Lower outside of a ball-shaped pet camera robot, radius 47.5 mm. Datum: ball's centre, z up, nose toward -y.
- Upper edge: z -12 at the nose, +3 at the sides, +6.7 at the rear. The face (inside radius 44.2) and rear band (45.7) stand on it and need backing against knocks. Four tabs of the band, 5 mm wide, reach 2 mm down inside it, at 112 and 150 degrees from the nose on each side.
- Frame deck: underside at z -16.6, with sockets 4.6 wide and 0.5 deep at (±34, ±13.5) for 2 mm thread-forming screws, 7 mm deep.
- Wheel well, open below: 57.2 x 69.2, ends bowed 5.
- Cell along x at z -5.8, ends at ±34.5, each with a 2 mm foam pad to squeeze by a third. A table fall pushes endwise with an estimated 215 N.
- Speaker, 20 mm, facing rearward at z -7.8; rim from y 40 to 41. A rubber gasket fills the room between rim and skin.
- Button, 6 mm, at the rear, z 6.7.
- Indoors; 100,000 a year.

The shell is both skin and chassis, so I mould it in tough PC-ABS with a 1.8 mm wall. The rear edge rises past the equator, where a true ball would lock on the core. There the inside opens out by 0.6 degrees instead, and the wall thins to about 1.25 mm.

Four bosses enter the deck's sockets and locate the frame. The belly opening is slightly tighter than the well, so its rim hides the well's wall.

A wall 2.2 mm thick at its foot stands at each end of the cell, 1.35 mm off it, which squeezes the foam by a third. A rib behind it carries the thrust straight into the skin.

Eight ribs rise 3 mm past the seam, close behind face and band, so a knock there ends in this shell. Two more stand before the band's outer tabs and take a knock from behind.

The speaker drops between two ledges. Before it are 37 holes of 1.5 mm, formed by the mould's one slide. They are cut from y 42.5, because the skin's inside comes to y 42.81 at the lowest ones; a cut from y 43 would leave a film of up to 0.19 mm across part of these. The button's hole is 6.4 mm, half of it in this part.

The part in FreeCAD (millimetres):

```python
"""Lower shell."""

import math
import FreeCAD as App
import Part
from FreeCAD import Vector

BALL_R = 47.5
HEIGHT = 89.2
BALL_Z = HEIGHT - BALL_R
WALL = 1.8
ROOM_R = BALL_R - WALL
RIB = 1.3  # inner walls and ribs
DRAFT = 0.6
LEAN = math.tan(math.radians(DRAFT))
LOWER_SEAM = ((0, -14.8), (15, -13.0), (30, -8.5), (45, -3.7), (60, 0.1), (75, 2.4), (90, 3.6), (120, 5.4), (150, 7.2), (180, 8.1))  # azimuth, elevation
GRILLE_Z, GRILLE_D, GRILLE_SINK, GRILLE_HOLE, GRILLE_PITCH = -7.8, 20, 0.15, 1.5, 2.5
BUTTON_Z, BUTTON_D, BUTTON_GAP = 6.7, 6, 0.2
BUTTON_SEAT_Y = 43.4
BAY_X, BAY_Y, BAY_BOW, BAY_CORNER, BAY_RIM_R = 28.2, 34.2, 5, 1.5, 0.3  # half width, half length in the middle, bow of the ends
TRACK_R = 12
AXLE_Z = TRACK_R
MODULE = 0.4
PINION_TEETH = 17
TRANSFER_TEETH = 32
MESH = MODULE * (PINION_TEETH + TRANSFER_TEETH) / 2
MOTOR_Z = AXLE_Z + 2 * MESH
MOTOR_H = 10
CELL_L = 69
SPEAKER_D = 20
SPEAKER_RIM = 1
SPEAKER_Y = 41
PILOT_D = 1.6
BOSS_D = 4.4
DECK_TOP = MOTOR_Z - MOTOR_H / 2
DECK_T = 1.5
DECK_Z = DECK_TOP - DECK_T
SHELL_SCREWS = [(x, y) for x in (-34, 34) for y in (-13.5, 13.5)]
SPIGOT_H = 0.5
FOAM_ROOM = 1.35
CELL_END_PAD_Z = 32.5
CELL_STOP_X, CELL_STOP_Y, CELL_STOP_TOP, CELL_STOP_T, CELL_STOP_RIB = CELL_L / 2 + FOAM_ROOM, 5.6, 38, 2.2, 1.8  # they bear the 215 N of a fall from a table
FACE_R = ROOM_R - 0.1
FACE_T = 1.4
BAND_TABS = (112, 150)
BAND_TAB_W = 5
SEAM_RIBS, SEAM_RIB_R, SEAM_RIB_T, SEAM_RIB_RISE, SEAM_RIB_FOOT = (22, 54, 74, 102), 39, 1.8, 3, -25  # azimuths; they pass a knock on face or band into the lower shell
SIDES = (1, -1)
UP, DOWN, BACK = Vector(0, 0, 1), Vector(0, 0, -1), Vector(0, 1, 0)


def toward(azimuth, elevation):
    a, e = math.radians(azimuth), math.radians(elevation)
    return Vector(math.sin(a) * math.cos(e), -math.cos(a) * math.cos(e), math.sin(e))


def radial(shape, azimuth):
    """Turns a shape about the ball's axis so that its x points outward at an azimuth."""
    return shape.rotated(Vector(0, 0, 0), UP, azimuth - 90)


def below_seam():
    """All that lies below the lower seam, whose face is a cone about the ball's centre."""
    stations = [*LOWER_SEAM, *((-a, e) for a, e in LOWER_SEAM[-2:0:-1])]
    steps = [float(a % 360) for a, _ in stations] + [360.0]
    rings = []
    for spread, level in ((2.6, -60), (2.6, None), (0.5, None), (0.5, -12)):
        points = [toward(a, e) * (BALL_R * spread) for a, e in stations]
        if level:
            points = [Vector(p.x, p.y, level) for p in points]
        curve = Part.BSplineCurve()
        curve.interpolate(Points=points, PeriodicFlag=True, Parameters=steps)
        curve.setOrigin(len(LOWER_SEAM))  # the ring closes at the back, where the button's hole is
        rings.append(Part.Wire([curve.toShape()]))
    return Part.makeLoft(rings, True, True)


def section(corners, z, inset):
    """A counterclockwise outline drawn in by an inset; its inner corners become arcs."""
    points = [Vector(x, y, z) for x, y in corners]
    runs = []
    for before, p, after in zip(points[-1:] + points[:-1], points, points[1:] + points[:1]):
        u, v = (p - before).normalize(), (after - p).normalize()
        m, n = Vector(-u.y, u.x, 0), Vector(-v.y, v.x, 0)
        if u.cross(v).z > 0:
            runs.append([p + (m + n) * (inset / (1 + m.dot(n)))])
        else:
            runs.append([p + m * inset, p + (m + n).normalize() * inset, p + n * inset])
    edges = []
    for run, following in zip(runs, runs[1:] + runs[:1]):
        if len(run) == 3:
            edges.append(Part.Arc(*run).toShape())
        edges.append(Part.makeLine(run[-1], following[0]))
    return Part.Wire(edges)


def drafted(corners, foot, tip, start=0.0):
    """A wall on an outline: full size at its foot, drawn in toward its tip.

    An outline with inner corners starts a little above its foot, where their arcs have a radius."""
    return Part.makeLoft([section(corners, z, (z - foot) * LEAN) for z in (foot + start, tip)], True, True)


def oblong(x0, x1, y0, y1):
    x0, x1 = sorted((x0, x1))
    y0, y1 = sorted((y0, y1))
    return [(x0, y0), (x1, y0), (x1, y1), (x0, y1)]


def pilot_holes(places, top, depth):
    """Tapered holes for thread-forming screws, PILOT_D across halfway down."""
    mouth = PILOT_D + depth * LEAN
    holes = []
    for x, y in places:
        place = Vector(x, y, top)
        holes.append(Part.makeCone(mouth / 2, mouth / 2 - depth * LEAN, depth, place, DOWN))
        holes.append(Part.makeCone(mouth / 2 + 0.3, mouth / 2 - 0.1, 0.4, place, DOWN))
    return holes


def bay(z, grow=0.0, inset=0.0):
    """The drive bay seen from below: straight sides and bowed ends."""
    x, y = BAY_X + grow, BAY_Y + grow
    bow_r = (x ** 2 + BAY_BOW ** 2) / (2 * BAY_BOW)
    bow_y = y - bow_r
    corner = BAY_CORNER + grow
    cx = x - corner
    cy = bow_y + math.sqrt((bow_r - corner) ** 2 - cx ** 2)
    a = math.atan2(cx, cy - bow_y)
    middle = (math.pi / 2 - a) / 2
    r = corner - inset
    side = (x - inset, cy)
    bend = (cx + r * math.cos(middle), cy + r * math.sin(middle))
    end = (cx + r * math.sin(a), cy + r * math.cos(a))
    edges = []
    for s in SIDES:
        p = [Vector(s * u, s * v, z) for u, v in (
            side, bend, end, (0, y - inset), (-end[0], end[1]), (-bend[0], bend[1]), (-side[0], side[1]), (-side[0], -side[1]))]
        edges += [Part.Arc(p[0], p[1], p[2]).toShape(), Part.Arc(p[2], p[3], p[4]).toShape(),
                  Part.Arc(p[4], p[5], p[6]).toShape(), Part.makeLine(p[6], p[7])]
    return Part.Wire(edges)


def grille_holes():
    places = [(0, GRILLE_Z)]
    for ring in (1, 2, 3):
        for i in range(6 * ring):
            a = 2 * math.pi * i / (6 * ring)
            places.append((ring * GRILLE_PITCH * math.cos(a), GRILLE_Z + ring * GRILLE_PITCH * math.sin(a)))
    start = SPEAKER_Y + 1.5  # the skin's inside comes to y 42.81 at the lowest holes
    return [Part.makeCylinder(GRILLE_HOLE / 2, BALL_R - start, Vector(x, start, z), BACK) for x, z in places]


def shell_room():
    """The lower shell's hollow: a ball that opens out above the equator, so that the core draws."""
    bottom = Vector(0, 0, -ROOM_R)
    rim = toward(0, -DRAFT) * ROOM_R
    top = Vector(0, rim.y - 20 * LEAN, rim.z + 20)
    middle = Vector(0, 0, rim.z + 20)
    profile = Part.Wire([
        Part.Arc(bottom, toward(0, -45) * ROOM_R, rim).toShape(),
        Part.makeLine(rim, top),
        Part.makeLine(top, middle),
        Part.makeLine(middle, bottom),
    ])
    return Part.Face(profile).revolve(Vector(0, 0, 0), UP, 360)


def bay_opening():
    foot, tip = -BALL_R - 2, DECK_Z - BALL_Z
    return Part.makeLoft([bay(foot, 0.25), bay(tip, 0.25, (tip - foot) * LEAN)], True, True)


def seam_height(azimuth, r):
    """Where the lower seam crosses a ball of radius r."""
    (a0, e0), (a1, e1) = next(pair for pair in zip(LOWER_SEAM, LOWER_SEAM[1:]) if pair[1][0] >= azimuth)
    return r * math.sin(math.radians(e0 + (e1 - e0) * (azimuth - a0) / (a1 - a0)))


def seam_ribs():
    """Ribs that stand up past the seam, close behind the face frame's and the rear band's lower edges."""
    ribs = []
    ball = Part.makeSphere(BALL_R - WALL / 2)
    for azimuth in SEAM_RIBS:
        r = FACE_R - FACE_T if azimuth < 90 else ROOM_R
        seam = seam_height(azimuth, r)
        reach = math.sqrt(r ** 2 - max(abs(seam), seam + SEAM_RIB_RISE) ** 2) - 0.15 + (seam - SEAM_RIB_FOOT) * LEAN
        rib = drafted(oblong(SEAM_RIB_R, reach, -SEAM_RIB_T / 2, SEAM_RIB_T / 2), SEAM_RIB_FOOT, seam + SEAM_RIB_RISE)
        for s in SIDES:
            ribs.append(radial(rib, s * azimuth).common(ball))
    return ribs


def cell_stops():
    """A wall at each end of the cell, with a lead-in; a rib behind it carries its thrust straight into the shell."""
    foot, top = -30, CELL_STOP_TOP - BALL_Z
    x, y, rib = CELL_STOP_X - (CELL_END_PAD_Z - BALL_Z - foot) * LEAN, CELL_STOP_Y, CELL_STOP_RIB / 2
    back = x + CELL_STOP_T
    corners = [(x, -y), (back, -y), (back, -rib), (BALL_R, -rib), (BALL_R, rib), (back, rib), (back, y), (x, y)]
    stops = []
    for s in SIDES:
        stop = drafted([(s * u, v) for u, v in corners][::s], foot, top, 0.5)
        lead_in = [Vector(s * u, -y, v) for u, v in (
            (CELL_STOP_X, top - 2), (CELL_STOP_X + 0.7, top), (CELL_STOP_X, top), (CELL_STOP_X, top - 2))]
        stops.append(stop.cut(Part.Face(Part.makePolygon(lead_in)).extrude(Vector(0, 2 * y, 0))))
    return stops


def grille_dish():
    dish = Part.makeCylinder(GRILLE_D / 2, BALL_R + 1 - SPEAKER_Y, Vector(0, SPEAKER_Y, GRILLE_Z), BACK)
    return dish.cut(Part.makeSphere(BALL_R - GRILLE_SINK))


seat, speaker_r = DECK_Z + SPIGOT_H - BALL_Z, SPEAKER_D / 2
shell = Part.makeSphere(BALL_R + 2).cut(shell_room())

# Bosses for the frame
boss_r = (BOSS_D + 0.3) / 2
walls = [Part.makeCone(boss_r, boss_r - 15 * LEAN, 15, Vector(x, y, seat - 15)) for x, y in SHELL_SCREWS]

# Ledges and a sill for the speaker's rim, which its gasket presses against them
inner, lip, outer = speaker_r - 1.7, speaker_r + 0.05, speaker_r + 1.75
back = SPEAKER_Y - SPEAKER_RIM + 0.15
ledge = [(inner, back - 1.6), (outer, back - 1.6), (outer, BALL_R), (lip, BALL_R), (lip, back), (inner, back)]
for s in SIDES:
    walls.append(drafted([(s * u, v) for u, v in ledge][::s], -24, GRILLE_Z + 6, 0.5))
walls.append(drafted(oblong(-RIB / 2, RIB / 2, SPEAKER_Y - 2, SPEAKER_Y + 3), -25, GRILLE_Z - speaker_r))

# Ribs before the rear band's outer tabs, which take a knock from behind
near = BAND_TAB_W / 2 - 0.15
for s in SIDES:
    rib = drafted(oblong(ROOM_R - 1.4, ROOM_R + 1, -s * near, -s * (near + RIB + 0.2)), -12, 6)
    walls.append(radial(rib, s * BAND_TABS[0]))

# The cell's end stops and the ribs under the seam
walls += cell_stops()
for azimuth in SEAM_RIBS:
    rib = drafted(oblong(SEAM_RIB_R, BALL_R, -SEAM_RIB_T / 2, SEAM_RIB_T / 2), SEAM_RIB_FOOT, seam_height(azimuth, ROOM_R) - 0.5)
    for s in SIDES:
        walls.append(radial(rib, s * azimuth))

shell = shell.multiFuse(walls)
shell = shell.cut(pilot_holes(SHELL_SCREWS, seat, 11))
shell = shell.common(Part.makeSphere(BALL_R))
shell = shell.common(below_seam())
shell = shell.multiFuse(seam_ribs()).removeSplitter()
shell = shell.cut(bay_opening())

# The bay's rim on the outside of the ball
rim_edges = [
    e for e in shell.Edges
    if e.BoundBox.ZMax < -BALL_R / 2 and all(v.Point.Length > BALL_R - 0.01 for v in e.Vertexes)
]
shell = shell.makeFillet(BAY_RIM_R, rim_edges)

# The sunk grille and the lower half of the button's hole
shell = shell.cut(grille_dish())
shell = shell.cut(grille_holes())
shell = shell.cut(Part.makeCylinder(BUTTON_D / 2 + BUTTON_GAP, BALL_R + 1 - BUTTON_SEAT_Y, Vector(0, BUTTON_SEAT_Y, BUTTON_Z), BACK))

result = shell
Part.show(result)
```
